A servo gearbox steers a truck's wheel through a ring gear of 110 teeth, module 3 and 20 mm wide, whose axis lies 198 mm from the gearbox shaft. We need the pinion for that shaft, 60 a year. The shaft points down and is 20 mm in diameter over 21 mm below a 25 mm shoulder. It carries a 6 × 6 × 18 parallel key and has an M6 thread in its end, for a screw with a 30 mm washer. The shoulder lies 1 mm above the ring gear's upper face. The shaft delivers 40 N m, with peaks of 100, in both directions; the pair should have 0.4 mm of backlash, of which the ring gear's thinned teeth give 0.2.

From the centre distance, 2 × 198 / 3 - 110 = 22 teeth. That is above the 17 at which a 20 degree tooth starts to be undercut, so standard teeth will do, thinned by 0.2 mm for the other half of the backlash.

The peak of 100 N m puts 3.0 kN on the 33 mm pitch radius, about 150 MPa at the tooth root over the ring's 20 mm. C45 is enough without hardening.

I make the pinion 22 mm wide. It overlaps the ring by 1 mm on each side, so a small error in height costs no contact. It also stands 1 mm past the shaft's end, so the washer clamps the pinion and doesn't bottom on the shaft.

The bore is 20.03 mm, and the keyway is 6 mm wide and reaches 12.8 mm from the centre. That leaves 16 mm of metal under the teeth. The blank is turned, hobbed, broached and blackened.

The part in CadQuery (millimetres):

```python
"""Steering pinion."""

import math
import cadquery as cq


def polar(radius, degrees):
    return radius * math.cos(math.radians(degrees)), radius * math.sin(math.radians(degrees))


MODULE = 3
PINION_TEETH = 22
PINION_W = 22
BACKLASH = 0.4
SERVO_SHAFT = 20
KEY = (6, 6, 18)
KEYWAY_TOP = SERVO_SHAFT / 2 + 2.8  # DIN 6885


def gear_section(teeth):
    """Involute teeth of 20 degrees, the first on the u axis."""
    pitch = MODULE * teeth / 2
    base, root, tip = pitch * math.cos(math.radians(20)), pitch - 1.25 * MODULE, pitch + MODULE
    involute = lambda r: math.degrees(math.sqrt((r / base) ** 2 - 1) - math.acos(base / r))
    half = lambda r: math.degrees((math.pi * MODULE - BACKLASH) / 4 / pitch) + involute(pitch) - involute(max(r, base))
    spot = lambda r, s, k: polar(r, 360 * k / teeth + s * half(r))
    start = max(root, base)
    middle = (start + tip) / 2
    section = cq.Workplane("XY").moveTo(*spot(root, -1, 0))
    for k in range(teeth):
        if root < start:
            section = section.lineTo(*spot(start, -1, k))
        section = (
            section.threePointArc(spot(middle, -1, k), spot(tip, -1, k))
            .lineTo(*spot(tip, 1, k))
            .threePointArc(spot(middle, 1, k), spot(start, 1, k))
        )
        if root < start:
            section = section.lineTo(*spot(root, 1, k))
        if k < teeth - 1:
            section = section.lineTo(*spot(root, -1, k + 1))
    return section.close()


keyway = cq.Workplane("XY").box(KEYWAY_TOP, KEY[0], PINION_W, centered=(False, True, False))

pinion = (
    gear_section(PINION_TEETH)
    .extrude(PINION_W)
    .faces(">Z")
    .workplane(origin=(0, 0, 0))
    .hole(SERVO_SHAFT + 0.03)
    .cut(keyway)
)

result = pinion
```
